- Roof over a table slide of a glue dispenser. It keeps glue drips off the guide while the carriage runs beneath it and reaches round both edges.
- Datum: the module's centreline and the deck.
- Held only by two end plates, 508 mm apart, each with M3 screws at 54.5 mm either side, 25.5 mm up.
- Carriage, which passes along the whole length: a hump up to 27 mm high and 50 mm either side; wings below, up to 19 mm high; uprights from 60 mm outward.
- Table underside: 35 mm up.
- It must touch nothing that moves.
- 1,200 a year.

The shape is the same from end to end and 1,200 a year pay for a die, so this is a 6063 extrusion, sawn to 508 mm, tapped at the ends and anodised.

The roof is 2 mm thick and 117 mm wide, with its top at 30 mm. That leaves 1 mm over the carriage's hump and 1.5 mm to each upright. A plain 2 mm strip would sag about 1 mm over this span and use up the whole gap. Along each edge I therefore add a solid boss, 7.5 mm wide and 8 mm high with the roof. The sag falls to about 0.06 mm, and the bosses also hold the M3 end threads, 8 mm deep.

At the outer edges of the bosses, 2 mm lips hang down to 20 mm, 1 mm above the wings. A drip that runs over the edge falls from the lip onto the wing or the deck, outside the guide.

CAD program (CadQuery, mm):

```python
"""Y cover."""

import cadquery as cq

PITCH = 0.5  # M3
BASE_D = 570
BED_FRONT = 50
MOTOR_END = 32
Y_COVER_W = 117
Y_H = 30
Y_END_T = 6
Y_L = BASE_D - BED_FRONT - 2 * Y_END_T
Y_LIP = 20
COVER_WALL = 2
Y_ENDS = [(Y_L - MOTOR_END, -1), (-MOTOR_END, 1)]  # front, rear: x and the way into the part
Y_COVER_SCREWS = [(-54.5, 25.5), (54.5, 25.5)]


def both_sides(half):
    return half + [(-x, y) for x, y in reversed(half)]


def tapped(body, x, way, points, m, depth):
    """Blind tapped holes: the thread, then the tap drill three pitches deeper."""
    face = cq.Workplane("YZ", origin=(x, 0, 0)).pushPoints(points)
    thread = face.circle(m / 2).extrude(way * depth)
    drill = face.circle((m - PITCH) / 2).extrude(way * (depth + 3 * PITCH))
    return body.cut(thread).cut(drill)


half, boss = Y_COVER_W / 2, 7.5
section = both_sides([
    (half, Y_H),
    (half, Y_LIP),
    (half - COVER_WALL, Y_LIP),
    (half - COVER_WALL, Y_H - 8),
    (half - boss, Y_H - 8),
    (half - boss, Y_H - COVER_WALL),
])


def boss_edges(body, z):
    """The long edges on the inner sides of the two bosses, at height z."""
    return body.edges("|X").filter(
        lambda e: abs(abs(e.Center().y) - (half - boss)) < 0.01 and abs(e.Center().z - z) < 0.01
    )


cover = cq.Workplane("YZ", origin=(-MOTOR_END, 0, 0)).polyline(section).close().extrude(Y_L)
cover = cover.edges("|X and >Z").fillet(2)
cover = cover.edges("|X and <Z").fillet(0.5)
cover = boss_edges(cover, Y_H - COVER_WALL).fillet(0.5)
cover = boss_edges(cover, Y_H - 8).fillet(1)

for x, way in Y_ENDS:
    cover = tapped(cover, x, way, Y_COVER_SCREWS, 3, 8)

result = cover
```
